This plate is the floor of a small racing quadcopter and ties its four arms together. Datum: centre of the board stack, x to the right, y to the tail.

- Four 5 mm thick arms lie on its upper face. M3 screws pass up through plate and arm at (±15.25, −35) and (±12.25, 27).
- M3 screws, 8 mm under the head, come down through the arms at (±4.45, −26.1) and (±24.0, 34.6). The plate must hold their threads, with no loose nut to hold and no screw tip standing out of the thread.
- Four M3 screws for the boards pass up at (±15.25, ±15.25).
- A battery pack with a 75 × 35 mm base hangs underneath, against a 3 mm rubber pad that is stuck to the plate and notched round the screw heads and nuts. The heads stand 1.65 mm below the plate, so the pad keeps the pack off them. Its strap passes over the plate between the board screws.
- Each arm lifts with 10.3 N, 70 mm outboard of its outer screw. Its two screws are 14 mm apart. Arms are changed often.
- Dry outdoor use; 1,000 a year.

The plate has to spread the arm loads and hold four threads in thin sheet. Each outer screw pulls 10.3 × 84 / 14 = 62 N, and threads cut in thin laminate would wear as arms are changed. Steel press nuts go in from below, so that the pull seats their flanges.

I rout the plate from 2.5 mm phenolic laminate, underside up, so that the nut pockets and the outline are cut from one side. Each pocket is 6.6 mm wide and 1 mm deep, round a 4.2 mm hole. The depth follows from the screw: arm and plate take 7.5 of its 8 mm. With a 1.5 mm flange sunk by 1 mm, the tip ends flush with the nut and uses its whole thread.

The other eight screw holes are plain, 3.2 mm. The waist is about 39 mm wide, close to the pack's 35 mm, so the strap pulls nearly straight. Behind it the plate spreads to 62 mm to reach the outer rear screws. There is a 14 mm hole in the middle.

The model, in FreeCAD:

```python
"""Bottom plate. Underside up, as it is routed."""

from math import cos, radians, sin, tan

import FreeCAD as App
import Part
from FreeCAD import Vector

M3_HOLE = 3.2
PRESS_NUT_D, NUT_POCKET_D, NUT_POCKET_DEPTH = 4.2, 6.6, 1  # shank of an M3 press nut, and the pocket that sinks it
BOTTOM_T = 2.5
FRONT_POST, REAR_POST = (15.25, -35), (12.25, 27)
FRONT_ANGLE, REAR_ANGLE = -39.5, 33
OUTER_HOLE, INNER_HOLE = 70, 84  # from the motor axis
BOTTOM_OUTLINE = [
    (0, -42.6, 15), (9.8, -38.6, 2), (15.5, -43.6, 4), (23.5, -36.5, 5), (19.2, -27, 6), (20.8, -17, 10), (19.6, -6, 20),
    (19.6, 20.5, 26), (31.5, 32.5, 2), (26, 41.5, 3), (11, 32.5, 8), (0, 32.5, 0),
]
BOTTOM_VENT_D = 14
STACK = 30.5  # standard flight-controller pattern


def polar(r, angle, origin=(0, 0)):
    return origin[0] + r * cos(radians(angle)), origin[1] + r * sin(radians(angle))


def both_sides(*points):
    return [(side * x, y) for x, y in points for side in (-1, 1)]


def mirrored_x(half):
    """Completes an outline that starts and ends on x = 0."""
    return [c for c in half if c[0] or c[2]] + [(-x, y, r) for x, y, r in reversed(half) if x]


def outline(corners):
    """A face from corners (x, y, radius)."""
    points = [Vector(x, y, 0) for x, y, r in corners]
    arcs = []
    for i, (x, y, r) in enumerate(corners):
        corner = points[i]
        back = (points[i - 1] - corner).normalize()
        ahead = (points[(i + 1) % len(points)] - corner).normalize()
        half_angle = back.getAngle(ahead) / 2
        setback = r / tan(half_angle)
        middle = corner + (back + ahead).normalize() * (r / sin(half_angle) - r)
        arcs.append((corner + back * setback, middle, corner + ahead * setback))
    edges = []
    for i, (start, middle, end) in enumerate(arcs):
        edges.append(Part.Arc(start, middle, end).toShape())
        edges.append(Part.LineSegment(end, arcs[(i + 1) % len(arcs)][0]).toShape())
    return Part.Face(Part.Wire(edges))


def hole(diameter, x=0, y=0, z=0):
    return Part.makeCylinder(diameter / 2, BOTTOM_T - z, Vector(x, y, z))


FRONT_MOTOR = polar(OUTER_HOLE, FRONT_ANGLE, FRONT_POST)
REAR_MOTOR = polar(INNER_HOLE, REAR_ANGLE, REAR_POST)
POSTS = both_sides(FRONT_POST, REAR_POST)
ARM_SCREWS = both_sides(polar(-INNER_HOLE, FRONT_ANGLE, FRONT_MOTOR), polar(-OUTER_HOLE, REAR_ANGLE, REAR_MOTOR))
STACK_HOLES = both_sides((STACK / 2, -STACK / 2), (STACK / 2, STACK / 2))

plate = outline(mirrored_x(BOTTOM_OUTLINE)).extrude(Vector(0, 0, BOTTOM_T))
holes = [hole(M3_HOLE, x, y) for x, y in POSTS + STACK_HOLES]
for x, y in ARM_SCREWS:
    holes.append(hole(PRESS_NUT_D, x, y))
    holes.append(hole(NUT_POCKET_D, x, y, BOTTOM_T - NUT_POCKET_DEPTH))
holes.append(hole(BOTTOM_VENT_D))

result = plate.cut(holes)
Part.show(result)
```
